Four of these are needed a year, each to hold a plain bush in which a 25 mm carbon tube slides while a drone drills. The tube's axis runs 18 mm off the face of a 4 mm plate that is 64 mm high there, with 4.5 mm holes 24 mm above and below the axis. The bush is 28 mm outside and 21.5 mm long; its 35 mm flange faces along the tube and meets a rubber stop at the end of travel. Expect up to 175 N across the tube, dust, and a bush change now and then. On two of the four, a 5 mm cable along the tube must be tied down 26 mm from the axis, on the side away from the plate.

The load is light: 175 N on 25 by 21.5 mm is 0.33 MPa on the bush. Stiffness and a true bore matter more than strength, so PA12 printed in powder will do, with the bore left small and finished on the mill to 28 H7 for the press fit.

- The sleeve is 35 mm outside, the flange's own size, so the whole flange is backed when it meets the stop. That leaves a 3.5 mm wall.
- It is 30 mm long, more than the bush, for a wider stance on the plate.
- The foot is 6 mm thick and 62 mm high. Its clearance holes let the housing shift a little, so the tube can line up a pair of bushes before the M4 bolts are tightened.
- A lug 8 mm thick with two holes takes the cable's tie. All four have it, which keeps them one part.

The part in OpenSCAD (millimetres):

```openscad
// Slide housing. The tube runs along x; the bush's flange lies at +x and the lock plate at -y.

$fn = 96;

LEAD_IN = 0.6;
// clearance holes
CLEAR_3 = 3.4;
CLEAR_4 = 4.5;
STRAP_PITCH = 10.6;
ANCHOR_T = 8;
ANCHOR_W = 18;
SLIDE_BUSH_D = 28;
SLIDE_Y = 446;
PLATE_Y = 424;
PLATE_T = 4;
HOUSING_L = 30;
HOUSING_D = 35;
HOUSING_H = 62;
HOUSING_T = 6;
HOUSING_BOLT = 24;
LUG_OUT = 26;  // on two of the four housings, the cable is tied to this lug
LUG_L = 10;

foot = PLATE_Y + PLATE_T - SLIDE_Y;
eps = 0.01;

module rounded_rectangle(size, r) {
    offset(r) square([size.x - 2 * r, size.y - 2 * r], center = true);
}

// Two holes through an anchor, centred on its thickness; the lead runs along x.
module strap_holes() {
    for (s = [-1, 1])
        translate([0, s * STRAP_PITCH / 2, 0])
            cylinder(d = CLEAR_3, h = ANCHOR_T + 2 * eps, center = true);
}

// A through bore along z with a lead-in at its upper mouth.
module seat(d, length) {
    cylinder(d = d, h = length + 2 * eps, center = true);
    translate([0, 0, length / 2 - LEAD_IN - eps])
        cylinder(r1 = d / 2 - eps, r2 = d / 2 + LEAD_IN + eps, h = LEAD_IN + 2 * eps);
}

module lug() {
    length = LUG_OUT + ANCHOR_W / 2;
    translate([0, length / 2, 0])
        linear_extrude(ANCHOR_T, center = true)
            rounded_rectangle([LUG_L, length], 4);
}

difference() {
    union() {
        rotate([0, 90, 0])
            cylinder(d = HOUSING_D, h = HOUSING_L, center = true);
        translate([0, foot, 0])
            rotate([-90, 0, 0])
                linear_extrude(HOUSING_T)
                    rounded_rectangle([HOUSING_L, HOUSING_H], 6);
        lug();
    }
    translate([0, LUG_OUT, 0])
        strap_holes();
    rotate([0, 90, 0])
        seat(SLIDE_BUSH_D, HOUSING_L);
    for (z = [-HOUSING_BOLT, HOUSING_BOLT])
        translate([0, foot - eps, z])
            rotate([-90, 0, 0])
                cylinder(d = CLEAR_4, h = HOUSING_T + 2 * eps);
}
```
